Please design the rear plate of a vacuum pump's stack. It closes the last chamber, carries the shaft's end and houses the oil pump. Places are (across, up) from the shaft axis; z runs back from the chamber face. The chamber is a 128 mm bore centred at (0, −9); its O-ring lies in the next piece.

The 25 mm journal ends at z = 20 in a 32 mm bush, 20 long. A 14 mm stub goes on to z = 31.5 and drives a gear set, 43.92 across and 5.92 thick, centred at (0, −2). An 82 mm cover shuts the gears in, with M5 screws at (±30, 12) and (−8, −32). Its channels meet us at (14, −29) for suction and (−10, 28) for delivery.

Oil comes from an M10×1 strainer below. It goes to the bush, to a gallery at (−10, 64) in the next piece, and to an M10×1 pipe fitting on top, at (−10, 84) and z = 10.5. An 8 mm ball, spring and M10×1 screw limit it to 1.7 bar. A trace must enter the chamber near (−54, 18).

M10 tie rods: (±72, 32), (±59, −68). 8 mm dowels: (−72, 72), (74, 15). A sheet baffle stands on the plate's flat top, 84 up, with M5 screws at ±76 across and z = 22. The top also needs an M8 thread for hoisting the stack. 1,000 yearly.

Bush, gears and chamber face must stay true to each other, so I take stress-relieved sand-cast iron, milled and bored, with both faces ground. The plate is 32 mm thick: a 22 mm bush seat from the front, a 44 mm gear pocket 6 mm deep from the back, and 4 mm of iron between them with a 14.5 mm hole for the stub.

Every oil way is a straight drilling. A 6.8 mm duct from the top meets the delivery hole, the gallery and the bush. A bore from the side joins the same duct. The relief ball sits on its 6.5 mm mouth, and two 5 mm ports beside the ball let the surplus out. Where that bore passes the chamber's closed side, a 0.8 mm hole meters the trace of oil.

Tie rods pass through 11 mm holes. The dowel holes are reamed 8.02 mm, so the plate slides on, and lie within a zone of 0.026 mm from the bush seat.

CAD program (CadQuery, mm):

```python
"""End plate."""

import math
import cadquery as cq

SUPPORT_L = 144
OFFSET = 9
FRONT_T, STAGE_1, MIDDLE_T, STAGE_2, END_T = 28, 136, 36, 34, 32
DECK = 84
STATOR_R = 76
EAR_R = 13
DRAFT = 1.2
STOCK = 3
STUB_D = 14
BUSH_D = 32
BUSH_L = 20
TIES = [(72, 32), (-72, 32), (59, -68), (-59, -68)]
DOWELS, DOWEL_END = [(-72, 72), (74, 15)], 10
DOWEL_SLIP = 8.02  # a dowel is driven into one piece and slides in the others, 8 F7
OIL_U = -10
DUCT_D = 6.8
GALLERY_V = 64
GEAR_D = 44
GEAR_T = 6
GEAR_E = 2
OIL_IN, OIL_OUT, STRAINER_V, RELIEF_V, RELIEF_D = (14, -29), (OIL_U, 28), -80, 18, 6.5
FEED_U, FEED_D = -54, 0.8  # meters oil into the second stage's closed cell
COVER_SCREWS = [(30, 12), (-30, 12), (-8, -32)]
BALL_WELL = 26
BAFFLE_SCREW = 76
BAFFLE_SCREW_X = (196, 400)
STATOR_1_X = SUPPORT_L + FRONT_T
MIDDLE_X = STATOR_1_X + STAGE_1
STATOR_2_X = MIDDLE_X + MIDDLE_T
END_X = STATOR_2_X + STAGE_2
BUSH_MID = BUSH_L / 2 + 0.5
POINT, LARGEST_DRILL = math.tan(math.radians(20)), 25  # slope of a drill's point; larger drills are flat
WAYS = {"+X": (1, 0, 0), "+Y": (0, 1, 0), "-Y": (0, -1, 0), "+Z": (0, 0, 1), "-Z": (0, 0, -1)}


class Holes:
    """Holes of one size. how: drill, ream, flat (a milled recess) or bore (a fit); a pitch means tapped."""

    def __init__(self, name, places, way, d, depth, how="drill", pitch=0, thread=0):
        self.name = name
        self.places = places
        self.way = way
        self.d = d
        self.depth = depth
        self.how = how
        self.pitch = pitch
        self.thread = thread

    @property
    def core(self):
        return self.d if self.how == "ream" else round(self.d - self.pitch + 0.01, 1)


def at(points, z):
    return [(u, v, z) for u, v in points]


def drill(part, table):
    for h in table:
        way = cq.Vector(*WAYS[h.way])
        for place in h.places:
            start = cq.Vector(*place)
            part = part.cut(cq.Solid.makeCylinder(h.core / 2, h.depth, start, way))
            if h.pitch:
                part = part.cut(cq.Solid.makeCylinder(h.d / 2, h.thread, start, way))
            if h.how == "drill" and h.core <= LARGEST_DRILL:
                end = start + way * h.depth
                part = part.cut(cq.Solid.makeCone(h.core / 2, 0, h.core / 2 * POINT, end, way))
    return part


def stack_outline(z):
    """The outline's wire at height z."""
    body = (
        cq.Workplane(origin=(0, -OFFSET, 0))
        .circle(STATOR_R)
        .extrude(z)
        .union(
            cq.Workplane()
            .polyline([(-DECK, -22), (DECK, -22), (DECK, DECK + 4), (-DECK, DECK + 4)])
            .close()
            .extrude(z)
        )
    )
    for u, v in TIES[2:]:
        rise = v + OFFSET
        body = body.union(
            cq.Workplane(origin=(u / 2, (v - OFFSET) / 2, 0))
            .slot2D(math.hypot(u, rise) + 2 * EAR_R, 2 * EAR_R, math.degrees(math.atan2(rise, u)))
            .extrude(z)
        )

    def is_corner(edge):
        c = edge.Center()
        return c.y < DECK and all(math.hypot(c.x - u, c.y - v) > EAR_R + 0.1 for u, v in TIES[2:])

    return body.edges("|Z").filter(is_corner).fillet(4).faces(">Z").wires().val()


def slab(length, top):
    """A casting that is parted at half its length; top: the height to which it is milled."""
    return (
        cq.Workplane(origin=(0, 0, length / 2))
        .add(stack_outline(length / 2))
        .toPending()
        .extrude(length / 2, taper=DRAFT)
        .mirror("XY", (0, 0, length / 2), union=True)
        .cut(cq.Workplane(origin=(0, top, 0)).box(4 * DECK, 20, 4 * length, centered=(True, False, True)))
    )


END_DUCT, STRAINER = [(OIL_U, DECK, BUSH_MID)], [(OIL_IN[0], STRAINER_V, END_T / 2)]
RELIEF, STRAINER_SEAT = [(-DECK, RELIEF_V, BUSH_MID)], [(OIL_IN[0], STRAINER_V - 6, END_T / 2)]
END_HOLES = [
    Holes("tie rods", at(TIES, 0), "+Z", 11, END_T + 1),
    Holes("dowels", at(DOWELS, 0), "+Z", DOWEL_SLIP, DOWEL_END + 2, "ream"),
    Holes("shaft hole", [(0, 0, 0)], "+Z", STUB_D + 0.5, END_T + STOCK),
    Holes("bush seat", [(0, 0, 0)], "+Z", BUSH_D, BUSH_L + 2, "bore"),
    Holes("oil gallery", [(OIL_U, GALLERY_V, 0)], "+Z", 5, BUSH_MID),
    Holes("gear pocket", [(0, -GEAR_E, END_T)], "-Z", GEAR_D, GEAR_T, "bore"),
    Holes("oil delivery", at([OIL_OUT], END_T), "-Z", 5, END_T - BUSH_MID),
    Holes("oil suction", at([OIL_IN], END_T), "-Z", 5, END_T / 2),
    Holes("cover screws", at(COVER_SCREWS, END_T), "-Z", 5, 15, pitch=0.8, thread=12),
    Holes("oil fitting", END_DUCT, "-Y", 10, 13, pitch=1, thread=10),
    Holes("oil duct", END_DUCT, "-Y", DUCT_D, DECK - 11),
    Holes("relief valve", RELIEF, "+X", 10, BALL_WELL, pitch=1, thread=12),
    Holes("relief duct", RELIEF, "+X", RELIEF_D, DECK + OIL_U - 1),
    Holes("spill ports", [(BALL_WELL - DECK - 3, RELIEF_V + side * 5, END_T) for side in (-1, 1)], "-Z", 5, END_T - BUSH_MID + 3),
    Holes("oil feed", [(FEED_U, RELIEF_V, 0)], "+Z", FEED_D, 7.5),
    Holes("baffle screws", [(side * BAFFLE_SCREW, DECK, BAFFLE_SCREW_X[1] - END_X) for side in (-1, 1)], "-Y", 5, 13, pitch=0.8, thread=10),
    Holes("thread for hoisting the module", [(35, DECK, END_T / 2)], "-Y", 8, 19, pitch=1.25, thread=15),
    Holes("strainer seat", STRAINER_SEAT, "+Y", 18, 6, "flat"),
    Holes("strainer", STRAINER, "+Y", 10, OIL_IN[1] - STRAINER_V + 3, pitch=1, thread=10),
]

result = drill(slab(END_T, DECK), END_HOLES)
```
